A servomotor's rotor core is 60 mm long and built of sheets, 120 to a motor and 1.44 million a year. It sits on a 29.95 mm shaft with one key, 8 mm wide, whose top lies 18 mm from the axis. Outside it carries two rows of six glued magnets, each row 30 mm of core long. The magnets have a 22 mm inner radius and span 54°. To cancel cogging, one row must stand 5° ahead of the key and the other 5° behind. The core closes the magnets' flux, passes 17 N m of reversing torque and turns at up to 6,000 rpm.

Two rows at different angles could mean two sheets. One is enough if its features are offset by 5° from the keyway: turned over, the same sheet gives the other row.

It is stamped from 0.5 mm M400-50A. A compound die cuts bore and outline in one stroke, so the magnets' seat runs true to the bore. The outside is 44 mm. Six pips, 2 mm wide and 1 mm high, stand between the magnets and place them for gluing with 0.15 to 0.2 mm to spare on either side. The radii at the pips' roots are 0.3 mm, wider than that gap, and a sharp-edged magnet would ride up on them, by 0.03 mm even midway between two pips and by more against one. The magnets' designer is therefore asked for a chamfer of 0.3 to 0.4 mm along both inner edges, which clears the radii even where a magnet lies against a pip.

The bore is 30.1 mm and the keyway 8.1 mm wide, which leaves play for retaining compound. On the shaft that play is 0.15 mm and can set the core 0.075 mm off centre; the air gap of 0.6 mm bears that, and the finished rotor is balanced. The keyway reaches 18.3 mm from the axis and leaves 3.7 mm of iron over its middle and 3.3 mm at its corners. Its middle lies 5° from the middle of a pole, where the flux divides to either side and little runs round the ring. The farther corner lies 17° away and passes nearly two thirds of what runs round between the poles. With 0.85 T in the air gap, at 26 mm radius, that makes 0.85 x 26 x sin 17° / 3.3 = 1.95 T: the iron saturates there, but only over a few millimetres, and the steel key and shaft beside it take part of the flux.

The part in CadQuery (millimetres):

```python
"""Rotor lamination. Pips between the poles place the magnets; turned over, the sheet gives the second pack its skew."""

import cadquery as cq

SHEET = 0.5
SLOTS = 9
PUNCH_R = 0.3
SLOT_ANGLE = 360 / SLOTS
POLES = 6
ROTOR_D = 44
SKEW = SLOT_ANGLE / 8
PIP_W = 2
PIP_H = 1
SHEET_PLAY = 0.1
KEY_W = 8
KEYWAY_H = 3.3
SEAT_D = 30

PIP_ANGLE = SKEW + 180 / POLES

# The disc's seam is turned under a pip, so that only true corners are left as upright edges
disc = (
    cq.Workplane("XY")
    .circle(ROTOR_D / 2)
    .extrude(SHEET)
    .rotate((0, 0, 0), (0, 0, 1), PIP_ANGLE)
)

pips = (
    cq.Workplane("XY")
    .polarArray(ROTOR_D / 2, PIP_ANGLE, 360, POLES)
    .rect(2 * PIP_H, PIP_W)
    .extrude(SHEET)
)

seat = cq.Workplane("XY").circle((SEAT_D + SHEET_PLAY) / 2).extrude(SHEET)

keyway = cq.Workplane("XY").box(
    SEAT_D / 2 + KEYWAY_H, KEY_W + SHEET_PLAY, SHEET, centered=(False, True, False)
)

lamination = (
    disc.union(pips)
    .cut(seat)
    .cut(keyway)
    .edges("|Z")
    .fillet(PUNCH_R)
)

result = lamination
```
